Job: a wear cover for the outside of an underwater manipulator's upper arm, which scrapes along barnacled steel. One lies on each of the arm's two side plates, so 12 a year.

The side plate is hard-anodised aluminium, flat, 12 mm thick. Its outline is a belt laid round four pin centres with a 30 mm radius, and its edges are rounded by 3 mm. Measured from the shoulder pin, with x along the arm, the centres are (0, 0), (208, −80), (475, 0) and (297, 27). M12 studs stand out there by 21 mm, and each must still take a 24 mm washer, 2.5 mm thick, and a lock nut 14.4 mm high. The nuts will clamp the cover. Keep it light, since the arm hangs at the bow.

The cover takes scrapes and spreads the nuts' load; it needn't carry the arm. Stainless 316 has no coating to wear through and can be laser-cut from sheet in one step.

- **Thickness:** 3 mm. With washer and nut the stack is 19.9 mm, inside the stud's 21.
- **Outline:** a belt of 25 mm radius round the same centres. The plate is flat out to 27 mm, so the cover lies on it without overhanging the rounded edge.
- **Face:** solid, at 1.2 kg a cover. Windows between an 18 mm rim and three 14 mm struts would bring that down to 0.6 kg, and the raised metal would still meet a beam or a long edge first. It wouldn't keep off barnacles: even the smallest window would let in a body 55 mm across, and one that reaches more than 3 mm in scrapes through the anodising, where the aluminium then pits beside the stainless steel. Only the plate's outer 5 mm stay bare, and can still be scraped.
- **Pins:** the sheet supports the 24 mm washers all round. Holes are 12.5 mm, loose on the studs, so the cover never takes pin load.

The part in FreeCAD (millimetres):

```python
"""Upper arm wear cover."""

import math
import FreeCAD as App
import Part
from FreeCAD import Vector

STUD = 12
OVERLAY_T = 3
PORT_ARM = dict(at=(411, 280), base=30, hand=-1, slew=18, lift=30, rod=(208, -80), ram="Short", anchor=0, jaw=7)  # the arm's data; only rod, the second pin centre, is used here
UPPER_ARM = 475
TRUNNION = (297, 27)


def polar(r, angle):
    return r * math.cos(math.radians(angle)), r * math.sin(math.radians(angle))


def belt(*circles):
    """The outline of a belt laid anticlockwise round circles (x, y, radius)."""
    normals = [math.degrees(math.atan2(b[1] - a[1], b[0] - a[0]) - math.acos((a[2] - b[2]) / math.dist(a[:2], b[:2])))
               for a, b in zip(circles, circles[1:] + circles[:1])]
    rim = lambda c, angle: Vector(c[0], c[1], 0) + Vector(*polar(c[2], angle), 0)
    edges = []
    for k, c in enumerate(circles):
        a, b = normals[k - 1], normals[k]
        edges.append(Part.Arc(rim(c, a), rim(c, a + (b - a) % 360 / 2), rim(c, b)).toShape())
        edges.append(Part.LineSegment(rim(c, b), rim(circles[(k + 1) % len(circles)], b)).toShape())
    return Part.Face(Part.Wire(edges))


def drill(shape, d, depth, *places):
    return shape.cut([Part.makeCylinder(d / 2, depth, Vector(x, y, z - depth)) for x, y, z in places])


UPPER_PINS = [(0, 0), PORT_ARM["rod"], (UPPER_ARM, 0), TRUNNION]

outline = belt(*[(*p, 25) for p in UPPER_PINS])
outline.translate(Vector(0, 0, -OVERLAY_T / 2))
part = outline.extrude(Vector(0, 0, OVERLAY_T))  # solid: barnacles would reach the plate through windows
part = drill(part, STUD + 0.5, OVERLAY_T, *[(*p, OVERLAY_T / 2) for p in UPPER_PINS])

result = part
Part.show(result)
```
